Two upright plates, their inner faces 130 mm apart, form the core of a planting unit and also wall in its chain drives; 240 a year. Positions are mm rearward of the machine's front axle and above ground. Square bars, of tube with 3 mm walls: 50 mm at (530, 440), 40 mm at (622, 752) and (920, 400); the last goes in from behind. Shafts of 15 mm, in bushes of 17: (608, 505), (622, 820), (631, 881), (900, 935), (958, 868), (1016, 791). Rods of 12 mm: (920, 340), (716, 793). A spring's 6 mm pin: (656, 790). M6 screws hold a feeder at (932, 982) and (954, 1021), and a guard at (561, 640) and (1042, 835); an M5 screw holds a hood at (960, 1060). M8 chain tensioners move 25 mm, forward from (607, 696) and down from (752, 923). A roll bearing is welded between the plates at height 505, from 770 to 890, and the hitch's tube crosses behind it from 900. The plates carry the unit's weight, 2.9 kN in a bump, and a chain pull of 1.3 kN at (958, 868).

Everything that must stay in line meets in this plate, so one laser cut places it all. It is 5 mm S235.

The first two bars pass through closed windows of 51 and 41 mm, with corners of 5 mm. Square tube may measure 0.5 mm over its size, and would jam in windows with only 0.25 mm of play. The plate slides along the 50 mm bar to its place for welding, and the 40 mm bar is then pushed through. The third has a notch open to the rear, 41 mm high for the same reason. With 1 mm of play the bars can't line the plates up, so close-fitting rods through the shaft holes do that for welding. Welding still pulls the plates, so the laser cuts the shaft seats at 16 mm, and they are reamed in line to 17 mm afterwards; cut at 17 mm, they would leave the reamer nothing to correct. The unit's two outer plates share the bars and five of the shafts, and their designer is asked for the same windows, notch and 16 mm holes. The worst bush sees 1300 N over 15 × 5 mm, or 17 MPa, which bronze bears at the camshaft's 14 turns a minute.

The front edge follows the drive guard, so that the plate closes its side. For the same reason it is solid between the bars. A large window there would save 2.2 kg a plate, but the chain from (608, 505) to (631, 881) would run bare behind it, about 15 mm inside its front edge, and a hand could reach through. Each plate has both tensioner slots and uses one, so the same part serves left and right. It is far too long for the tumbler, and its edges are broken on the router.

CAD program (OpenSCAD, mm):

```openscad
// Middle plate, drawn lying flat: x is rearward of the front axle, y is above ground.

$fn = 96;

RIDER_D = 28;
UPPER_PIVOT = [230, 730];
LINK_RUN = 700;
HITCH_Y = UPPER_PIVOT.x + LINK_RUN;
ROLL_Z = 505;
PLATE_T = 5;
SEAT_CUT = 16;  // the laser's hole for a shaft's bush, reamed in line to 17 after welding
TOOL_BAR = [530, 440];
PRESS_BAR = [920, 400];
TOP_BAR = [622, 752];
LAY_AT = [608, ROLL_Z];  // the chains between the shafts close on whole links
UPPER_AT = [TOP_BAR.x, 820];
UPPER_TEETH = [13, 26];
CAM_TEETH = [10, 35];
STEP_C = 62;
STEP_WAY = 82;
PRESS_PIVOT = [PRESS_BAR.x, 340];
JAW_PIVOT = [26, 50];
JAW_POST = [-22, 14];
BLADE_TILT = 19;
BLADE_PIVOT = 9.5;
FOLLOWER = [11.5, 38.5];  // along the moving jaw and off it
GATE_AT = [716, 793];
GATE_OPEN = 8;
GATE_TAIL = [-21, 21];
GATE_SPRING_WAY = 212;
PUSH_AT = [870, 919];
SLOPE = 60;
ROW_PITCH = 620 / 32;
CAM_N = -102;
INDEX_U = 1.5 * ROW_PITCH;
INDEX_N = -18;
RECEIVER_AT = [-38, -190];
BED_BOLTS = [[85, -22], [130, -22]];
HOOD_EAR = [960, 1060];
DRIVE_GUARD = [[470, 575], [553, 575], [553, 900], [597, 945], [745, 945], [850, 1024], [1049, 1024], [1049, 775]];  // over the drives between the bays
GUARD_T = 1.5;
GUARD_STAY_D = 12;
GUARD_STAY_Z = [640, 835];

function polar(r, angle, about = [0, 0]) = about + r * [cos(angle), sin(angle)];

function heading(a, b) = atan2(b.y - a.y, b.x - a.x);

function unit(v) = v / norm(v);

// Where a point of the feeder lies, rearward and above ground: u runs up the feeder's slope, n square out of it.
function on_slope(u, n) = PUSH_AT + [u * cos(SLOPE) - n * sin(SLOPE), u * sin(SLOPE) + n * cos(SLOPE)];

CAMSHAFT_AT = on_slope(0, CAM_N);
INDEX_AT = on_slope(INDEX_U, INDEX_N);
ROCKER_AT = on_slope(RECEIVER_AT.x, RECEIVER_AT.y);
COUNTER_AT = polar(STEP_C, STEP_WAY, UPPER_AT);

// The tangent arc at corner p, where a and b point to the corners before and after it.
function corner_arc(p, a, b, r) =
    let (
        half = acos(a * b) / 2,
        centre = p + unit(a + b) * r / sin(half),
        start = heading(centre, p + a * r / tan(half)),
        turn = (cross(a, b) < 0 ? 1 : -1) * (180 - 2 * half),
        steps = ceil($fn * abs(turn) / 360)
    )
    [for (i = [0:steps]) polar(r, start + turn * i / steps, centre)];

// The points of an outline from corners [x, y] or [x, y, radius].
function rounded(corners) =
    let (
        n = len(corners),
        points = [for (c = corners) [c[0], c[1]]]
    )
    [for (k = [0:n - 1])
        each len(corners[k]) < 3
            ? [points[k]]
            : corner_arc(points[k],
                         unit(points[(k + n - 1) % n] - points[k]),
                         unit(points[(k + 1) % n] - points[k]),
                         corners[k][2])];

module holes(d, points) {
    for (p = points)
        translate(p)
            circle(d = d);
}

module bar_hole(at, size, r = 5) {
    translate(at)
        offset(r = r)
            square(size - 2 * r, center = true);
}

// ISO 606, 06B
CHAIN_PITCH = 9.525;
CHAIN_ROLLER = 6.35;

function pitch_radius(teeth) = CHAIN_PITCH / 2 / sin(180 / teeth);

// A tensioning roller against that link of the run from a to b, on its left or right hand:
// where it stands, the way it is pushed, and how far.
function rider(teeth, a, b, hand, link, travel) =
    let (
        r1 = pitch_radius(teeth[0]),
        r2 = pitch_radius(teeth[1]),
        normal = heading(a, b) + hand * acos((r1 - r2) / norm(b - a)),
        on_run = polar(r1 + sign(travel) * (CHAIN_ROLLER + RIDER_D) / 2, normal, a),
        at = polar(CHAIN_PITCH * link, normal - 90 * hand, on_run)
    )
    [at, normal + (travel > 0 ? 180 : 0), abs(travel)];

UPPER_RIDER = rider(UPPER_TEETH, LAY_AT, COUNTER_AT, 1, 20, -25);
CAM_RIDER = rider(CAM_TEETH, COUNTER_AT, CAMSHAFT_AT, 1, 13, 25);

module rider_slot(rider) {
    translate(rider[0])
        rotate(rider[1])
            hull()
                for (x = [-4, rider[2]])
                    translate([x, 0])
                        circle(d = 9);
}

ROLL_FACE = HITCH_Y - 40;
PLANTER_SHAFTS = [LAY_AT, UPPER_AT, CAMSHAFT_AT, INDEX_AT, ROCKER_AT];

GUARD_STAYS = [
    [DRIVE_GUARD[1].x + GUARD_T + GUARD_STAY_D / 2, GUARD_STAY_Z[0]],
    [DRIVE_GUARD[7].x - GUARD_T - GUARD_STAY_D / 2, GUARD_STAY_Z[1]]
];

FOLLOWER_AT = polar(FOLLOWER[1] - BLADE_PIVOT, -90 - BLADE_TILT, polar(FOLLOWER[0], -BLADE_TILT, JAW_PIVOT));
JAW_SPRING_L = norm(FOLLOWER_AT - JAW_POST) - 6;
GATE_HOOK = polar(norm(GATE_TAIL), heading([0, 0], GATE_TAIL) - GATE_OPEN, GATE_AT);
GATE_ANCHOR = polar(JAW_SPRING_L + 6, GATE_SPRING_WAY, GATE_HOOK);

module plate_outline() {
    y = PRESS_BAR.x;
    z = PRESS_BAR.y;
    polygon(rounded([
        // round the press bar
        [872, z - 30, 20],
        [y - 20, PRESS_PIVOT.y - 18, 14],
        [y + 20, PRESS_PIVOT.y - 18, 14],
        [y + 20, z - 20.5],
        [y - 20, z - 20.5],
        [y - 20, z + 20.5],
        [y + 20, z + 20.5],
        [y + 20, z + 32],
        // up the rear to the feeder
        [ROLL_FACE, z + 40, 8],
        [ROLL_FACE, 718, 60],
        [1054, 760, 10],
        [1054, 1030, 60],
        concat(on_slope(290, -85), 10),
        concat(on_slope(250, 10), 10),
        // the front edge, from the feeder down to the tool bar
        [905, 1028, 20],
        [848, 1028, 10],
        [743, 949, 10],
        [595, 949, 10],
        [549, 902, 10],
        [549, 579, 5],
        [468, 579, 8],
        [468, 470, 20],
        [492, 402, 15]
    ]));
}

// the two are also the walls of the guard round the drives
module middle_plate() {
    linear_extrude(height = PLATE_T)
        difference() {
            plate_outline();
            bar_hole(TOOL_BAR, 51);  // square tube may be 0.5 over its size
            bar_hole(TOP_BAR, 41);
            holes(SEAT_CUT, PLANTER_SHAFTS);
            holes(6.6, [for (p = BED_BOLTS) on_slope(p.x, p.y)]);
            holes(5, [HOOD_EAR]);
            holes(12.5, [PRESS_PIVOT, GATE_AT]);
            holes(6, [GATE_ANCHOR]);
            holes(SEAT_CUT, [COUNTER_AT]);
            holes(6.6, GUARD_STAYS);
            rider_slot(UPPER_RIDER);
            rider_slot(CAM_RIDER);
        }
}

middle_plate();
```
